- This part carries the drop-out holder of a 100 A fuse cutout and passes on its current. Datum: the holder's pivot axis.
- Above: a steel lug, 26 mm wide, underside 33 mm up, with an M10 bolt 68 mm behind. The hinge must not swivel on it.
- Below: a 32 mm copper terminal on the same bolt, and two contact leaves, 12 mm wide and centred 23 mm to each side. All seat 24 mm up. Each leaf has M5 screws 45.5 and 57 mm behind.
- The holder turns on 13 mm pivots, 80 mm over their ends. Behind them are 12 mm radius sectors, 24 to 29.5 mm to each side, which turn away after 100 degrees.
- Until then recoil may lift the pivots 1 mm at most; afterwards the holder lifts out upwards.
- Inside the sectors, 15.5 to 24 mm to each side, contact lobes sweep a radius of 17.1 mm. The leaves press on them 16 mm behind the axis. Between the lobes the holder's body, 31 mm wide, reaches 43 mm behind and swings up through the deck.
- After 180 degrees the tube's mouth lands 17 mm below the pivot, centred 43 mm behind: 31 mm outside, 16 mm bore.
- Loads: 105 N down; 115 N forwards from each leaf; 200 N on the terminal.
- Outdoors; 20,000 a year.

Deck, cheeks, keepers and stop are cast as one piece in bronze, which conducts, resists weather and needs only cheap patterns. A core forms the room under the deck. Only the fits are machined.

The deck has a channel 26.3 mm wide and 3 mm deep. The lug lies in it, so a single bolt holds the hinge straight. Beneath, one level holds terminal and leaves, with M5 threads 8 mm deep.

Each 6 mm cheek has a 13.5 mm slot, open at the top, so the holder can be hung in and lifted out with a stick. A horn in front of the slot takes the leaves' push.

Keepers inside the cheeks end 12.5 mm from the pivot axis, just outside the 12 mm sectors. Recoil can therefore lift the pivots by less than 1 mm, until the sectors have turned away.

A post under the deck stops the drop. Its foot is 26 mm wide, so it bridges the tube's 16 mm bore and lands on metal at both sides. That impact must be tested.

CAD program (CadQuery, mm):

```python
"""Hinge."""

import math

import cadquery as cq

DRAFT = 1
STOCK = 2
THROUGH = 100
MID_Z = 309
LUG_Z = 236
LUG_W = 26
LUG_T = 10
BOLT_X = 79
BOLT_HOLE = 11
BOLT_EDGE = 14
PIVOT_X = 147
PIVOT_Z = 35
PIVOT_Y = 40
SLOT_W = 13.5
LUG_SEAT, LUG_SEAT_W = MID_Z - LUG_Z - LUG_T / 2 - PIVOT_Z, LUG_W + 0.3  # the lug lies in a channel, so that the hinge can't swivel
DECK_TOP, DECK_UNDER, DECK_BACK = LUG_SEAT + 3, LUG_SEAT - 9, -81
SEAT_END = BOLT_X - PIVOT_X + BOLT_EDGE + 0.5
CHEEK_IN, CHEEK_OUT, FLANGE_IN, GUSSET_X = 30, 36, 18, -14
CHEEK_TOE, CHEEK_HEEL = (8, -28), (-48, DECK_UNDER - STOCK)
KEEPER_Y = 25.5
KEEPER_Z = 10.5
LOBE_AT = (-11, 5)
LOBE_R = 5
LOBE_ROOM = 18
LEAF_X = LOBE_AT[0] - LOBE_R
POST_X, POST_W, FOOT_W = (-53, -46), 16, 26
LEAF_W = 12
LEAF_Y = 23
LEAF_SCREWS = (-57, -45.5)
LEAF_SCREW_D = 5
LEAF_CORE = 4.2
LEAF_TAP = 8
MOUTH_Z = 52


def outline(*corners):
    """Sketch: a polygon from (x, y, corner radius)."""
    points = [c[:2] for c in corners]
    sketch = cq.Sketch().polygon([*points, points[0]])
    for x, y, radius in corners:
        if radius:
            sketch = sketch.reset().vertices(cq.selectors.NearestToPointSelector((x, y, 0))).fillet(radius)
    return sketch.reset()


def both_sides(half):
    return [*half, *[(x, -y, *rest) for x, y, *rest in reversed(half)]]


def drafted(sketch, width, draft=DRAFT):
    """Extrudes the sketch to both sides of its parting plane."""
    half = cq.Workplane("XZ").placeSketch(sketch).extrude(width / 2, taper=draft)
    return half.union(half.mirror("XZ"))


def hinge_casting():
    top, under, back = DECK_TOP + STOCK, DECK_UNDER - STOCK, DECK_BACK - STOCK
    (post_back, post_front), landing = POST_X, PIVOT_Z - MOUTH_Z - STOCK

    # cheek, slot and horn
    casting = drafted(
        outline((back, top, 0), (back, under, 0), (*CHEEK_HEEL, 3), (*CHEEK_TOE, 6), (19, -22, 4), (19, 10, 30),
                (16, 31, 2.5), (9, 31, 2.5), (7, 6, 10), (4, -4, 3), (-4, -4, 3), (-4.5, 12, 6), (-9, 21, 6), (-9, top, 0)),
        2 * CHEEK_OUT)

    # deck, flanges and cheeks from above
    plan = outline(*both_sides([(back - 1, 13, 0), (-52, CHEEK_OUT, 0), (25, CHEEK_OUT, 0), (25, CHEEK_IN, 0),
                                (0, CHEEK_IN, 0), (0, FLANGE_IN, 0), (-44, FLANGE_IN, 3), (-54, 11, 3)]))
    casting = casting.intersect(
        cq.Workplane("XY", origin=(0, 0, -THROUGH)).placeSketch(plan).extrude(2 * THROUGH))

    # the room under the deck
    room = outline(*both_sides([(-top, CHEEK_IN, 0), (under, CHEEK_IN, 3)]))
    casting = casting.cut(cq.Workplane("ZY", origin=(GUSSET_X, 0, 0)).placeSketch(room).extrude(THROUGH))

    # gussets, which end in the keepers
    gussets = outline(*both_sides([(-top, CHEEK_IN, 0), (KEEPER_Z - STOCK, CHEEK_IN, 2),
                                   (KEEPER_Z - STOCK, KEEPER_Y - 1, 2), (under, FLANGE_IN - 1, 0)]))
    casting = casting.cut(cq.Workplane("ZY").placeSketch(gussets).extrude(-GUSSET_X))

    # bead along the sloping edge
    dx, dz = CHEEK_TOE[0] - CHEEK_HEEL[0], CHEEK_TOE[1] - CHEEK_HEEL[1]
    bead = (
        cq.Workplane("XZ", origin=(0, -CHEEK_OUT, 0))
        .center(1 + CHEEK_HEEL[0] + 0.95 * dx / 2, 4 + CHEEK_HEEL[1] + 0.95 * dz / 2)
        .slot2D(0.95 * math.hypot(dx, dz) + 5, 5, math.degrees(math.atan2(dz, dx)))
        .extrude(1.2, taper=30)
    )
    casting = casting.union(bead).union(bead.mirror("XZ"))

    # post on which the ferrule's mouth lands at the end of the drop
    post = drafted(
        outline((post_back, landing, 0), (post_front, landing, 0), (post_front, under, 8), (post_back, top, 0)),
        POST_W)
    # its root in the deck, which overlaps the post by 0.5
    root = drafted(
        outline((post_back - 5, DECK_UNDER, 0), (post_back + 0.5, DECK_UNDER, 0),
                (post_back + 0.5, top, 0), (post_back - 5, top, 0)),
        POST_W)

    # its foot bridges the mouth
    foot = outline((-FOOT_W / 2, landing, 1), (FOOT_W / 2, landing, 1), (FOOT_W / 2, landing + 8, 3),
                   (0, landing + 24, 0), (-FOOT_W / 2, landing + 8, 3))
    return casting.union(post.union(root)).union(
        cq.Workplane("YZ", origin=(post_back, 0, 0)).placeSketch(foot).extrude(post_front - post_back))


# machined top and back of the deck
hinge = hinge_casting().intersect(
    cq.Workplane("XY", origin=(DECK_BACK, 0, DECK_TOP - THROUGH))
    .box(2 * THROUGH, THROUGH, THROUGH, centered=(False, True, False))
)
hinge = hinge.cut(
    cq.Workplane("XY", origin=(DECK_BACK, 0, LUG_SEAT))
    .box(THROUGH, LUG_SEAT_W, LUG_T, centered=(True, True, False))
)

# seats of terminal and leaves
outer, inner = LEAF_Y + (LEAF_W + 1) / 2, LEAF_Y - (LEAF_W + 1) / 2
seats = outline(*both_sides([(DECK_BACK - 1, outer, 0), (LEAF_X + 1, outer, 6), (LEAF_X + 1, inner, 6), (SEAT_END, inner, 0)]))
hinge = hinge.cut(cq.Workplane("XY").placeSketch(seats).extrude(DECK_UNDER))

for y, z in ((CHEEK_IN, KEEPER_Z), (KEEPER_Y, LOBE_ROOM)):  # undersides of the keepers, and room for the lobes
    hinge = hinge.cut(
        cq.Workplane("XY", origin=(0, 0, z - THROUGH))
        .box(-2 * LEAF_X, 2 * y, THROUGH, centered=(True, True, False))
    )
hinge = hinge.cut(
    cq.Workplane("XY", origin=(POST_X[0], 0, PIVOT_Z - MOUTH_Z - 2 * STOCK))
    .box(FOOT_W, FOOT_W + 1, 2 * STOCK, centered=(True, True, False))
)
hinge = hinge.cut(
    cq.Workplane("XZ", origin=(0, PIVOT_Y, 0))
    .center(0, DECK_TOP / 2)
    .slot2D(DECK_TOP + SLOT_W, SLOT_W, 90)
    .extrude(2 * PIVOT_Y)
)
hinge = hinge.cut(
    cq.Workplane("XY", origin=(BOLT_X - PIVOT_X, 0, 0)).circle(BOLT_HOLE / 2).extrude(THROUGH)
)
for diameter, depth in ((LEAF_SCREW_D, LEAF_TAP), (LEAF_CORE, LEAF_TAP + 1.5)):
    hinge = hinge.cut(
        cq.Workplane("XY", origin=(0, 0, DECK_UNDER))
        .pushPoints([(x, y) for x in LEAF_SCREWS for y in (-LEAF_Y, LEAF_Y)])
        .circle(diameter / 2)
        .extrude(depth)
    )

result = hinge
```
